We need the push button for a cleaning robot's sloping lid. Datum: the button's axis at the underside of the lid's collar, z outward, mm.

- Lid: hole ⌀16.1 to 16.25; the skin is at z 5.0 on the axis and falls 5° toward +y. A key 2 wide hangs from the collar at y -9.4 to -8.3, down to z -3.
- Circuit board: top face at z -9.9.
- Return spring: outside ⌀16.2, wire 1, stands on the board and pushes the button outward with 3.2 N. The button must keep it centred.
- Switch: plunger top at z -4.9, on the axis. It is pressed through a silicone cord ⌀3 x 8.5 that the button carries, with 4.5 free and its end at z -5.05.

Travel is 1.5 mm, then a firm stop. A thumb may push with 100 N, and that must not reach the switch. Wet fingers, indoor light. 60,000 a year.

The hard push decides the inside. Two legs run down from the cap at y ±5.4 and end at z -8.4, so they land on the board after 1.5 mm. Each foot is about 1.1 x 2.5 mm, so 100 N gives 100 / 5.6 = 18 MPa, well under ABS's yield; being slender, they must also be tested for buckling. The same legs stand just inside the spring's 14.2 mm bore and centre it along y; alone, they would let it slip by nearly 2 mm along x. At 1.9 mm the wire's outer edge on one side would be 8.1 - 1.9 = 6.2 mm from the axis, inside the flange's opening of 6.4 mm radius, and would lose its seat. So two more such legs stand at x ±5.4, turned a quarter. They end at z -8, so that they stay 0.4 mm off the board at full travel. With all four, the spring can slip at the flange by about 0.4 mm, or 0.5 mm aslant; the wire's inner edge then stays 7.1 - 0.5 = 6.6 mm from the axis, clear of the opening. How the spring sits, and whether it rubs or catches on the lid's key, only 8.3 - 8.1 = 0.2 mm away, is to be tested.

A flange of 18.8 mm stops the button under the collar and takes the spring. Its keyway, 2.4 wide, fits the key and keeps the sloped top turned the right way. The body clears the hole by about 0.3 mm a side.

The cord sits in a 2.7 mm blind socket, which grips it by 0.3 mm. Only its free 4.5 mm can press the switch, so it yields during overtravel.

The top slopes 5° with the lid, stands about 0.3 mm proud of it and has a 0.3 mm dish for the finger. It is moulded in ABS with walls near 1.4 mm, parted under the flange and gated on it.

The model, in FreeCAD:

```python
"""Power button."""

import math
import FreeCAD as App
import Part
from FreeCAD import Vector

TACT_SWITCH_H = 5  # height of the switch plunger's top over the board
DRAFT = 1
BUTTON_HOLE = 16.2
BUTTON_D = 15.4
BUTTON_SLOPE = 5
BUTTON_SEAT = 70
BUTTON_TOP = 75.3
BUTTON_FLANGE = 1.2
BUTTON_STROKE = 1.5
BUFFER_D, BUFFER_L, BUFFER_FREE, BUFFER_PRELOAD = 3, 8.5, 4.5, 0.15  # 2.4 N a mm: it clicks the switch at 0.8 and never loads it past 4 N
BOARD_T = 1.6
PANEL_AT = Vector(0, 69, 58.5)
BUFFER_Z = PANEL_AT.z + BOARD_T + TACT_SWITCH_H - BUFFER_PRELOAD


def pegs(places, d, root, end, draft=DRAFT):
    """Round bosses or core pins along z: d across at the free end, wider toward the root."""
    length, way = abs(end - root), Vector(0, 0, math.copysign(1, end - root))
    points = [Vector(x, y, root) for x, y in places]
    if not draft:
        return [Part.makeCylinder(d / 2, length, p, way) for p in points]
    return [Part.makeCone(d / 2 + length * math.tan(math.radians(draft)), d / 2, length, p, way) for p in points]


def pilots(places, d, mouth, floor, draft=0):
    """Holes for screws and pins, d across at the mouth, with a lead-in."""
    lead_in = pegs(places, d - draft / 10, mouth, mouth + math.copysign(0.4, floor - mouth), 35)
    holes = pegs(places, d - 2 * abs(floor - mouth) * math.tan(math.radians(draft)), mouth, floor, draft)
    return [hole.fuse(cone) for hole, cone in zip(holes, lead_in)]


def rounded(size, corner, at, z, grow=0):
    x, y = size[0] / 2 - corner, size[1] / 2 - corner
    arcs = [
        Part.makeCircle(corner + grow, Vector(at[0] + dx, at[1] + dy, z), Vector(0, 0, 1), start, start + 90)
        for dx, dy, start in [(x, y, 0), (-x, y, 90), (-x, -y, 180), (x, -y, 270)]
    ]
    edges = []
    for arc, following in zip(arcs, arcs[1:] + arcs[:1]):
        edges += [arc, Part.makeLine(arc.Vertexes[-1].Point, following.Vertexes[0].Point)]
    return Part.Wire(edges)


def drawn(size, corner, at, z, height, draft=DRAFT):
    """A rounded rectangle drawn up or down by height; it narrows by the draft on its way."""
    narrowing = abs(height) * math.tan(math.radians(draft))
    return Part.makeLoft([rounded(size, corner, at, z), rounded(size, corner, at, z + height, -narrowing)], True, True)


top, mouth, feet = BUTTON_TOP - BUTTON_SEAT, BUFFER_Z + BUFFER_FREE - BUTTON_SEAT, PANEL_AT.z + BOARD_T + BUTTON_STROKE - BUTTON_SEAT
face = App.Placement(Vector(0, 0, top), App.Rotation(Vector(1, 0, 0), -BUTTON_SLOPE))


def above(offset):
    """All that lies over the sloping face, moved by offset along its normal."""
    return Part.makeBox(40, 40, 20, Vector(-20, -20, offset)).transformed(face.toMatrix())


button = pegs([(0, 0)], BUTTON_D, 0, top + 1)[0].cut(above(0))
if button.ShapeType != "Solid":
    button = button.Solids[0]
button = button.makeFillet(0.4, max(button.Faces, key=lambda f: f.CenterOfMass.z).Edges)

dish = Part.makeSphere(80)
dish.Placement = App.Placement(face.multVec(Vector(0, 0, 79.7)), App.Rotation(Vector(1, 0, 0), 90 - BUTTON_SLOPE))
button = button.cut(dish)  # a shallow dish for the finger

flange = Part.makeCylinder(BUTTON_HOLE / 2 + 1.3, BUTTON_FLANGE, Vector(0, 0, -BUTTON_FLANGE))
keyway = Part.makeBox(2.4, 2, BUTTON_FLANGE, Vector(-1.2, -BUTTON_HOLE / 2 - 2, -BUTTON_FLANGE))
button = button.fuse(flange).removeSplitter().cut(keyway)

button = button.cut(pegs([(0, 0)], BUTTON_D - 2.8, -BUTTON_FLANGE, top)[0].cut(above(-1.7)))
button = button.fuse(pegs([(0, 0)], BUFFER_D + 2, top - 1, mouth)[0]).removeSplitter()  # socket for the buffer
button = button.cut(pilots([(0, 0)], BUFFER_D - 0.3, mouth, mouth + BUFFER_L - BUFFER_FREE)[0])

legs = [drawn((1.4, 2.8), 0.4, (0, y), top - 0.9, feet - top + 0.9, 0.6) for y in (-5.4, 5.4)]  # two legs pilot the spring and stop on the board
legs += [drawn((2.8, 1.4), 0.4, (x, 0), top - 0.9, feet + 0.4 - top + 0.9, 0.6) for x in (-5.4, 5.4)]  # two more pilot it along x and stay off the board

result = button.multiFuse(legs).removeSplitter()
Part.show(result)
```
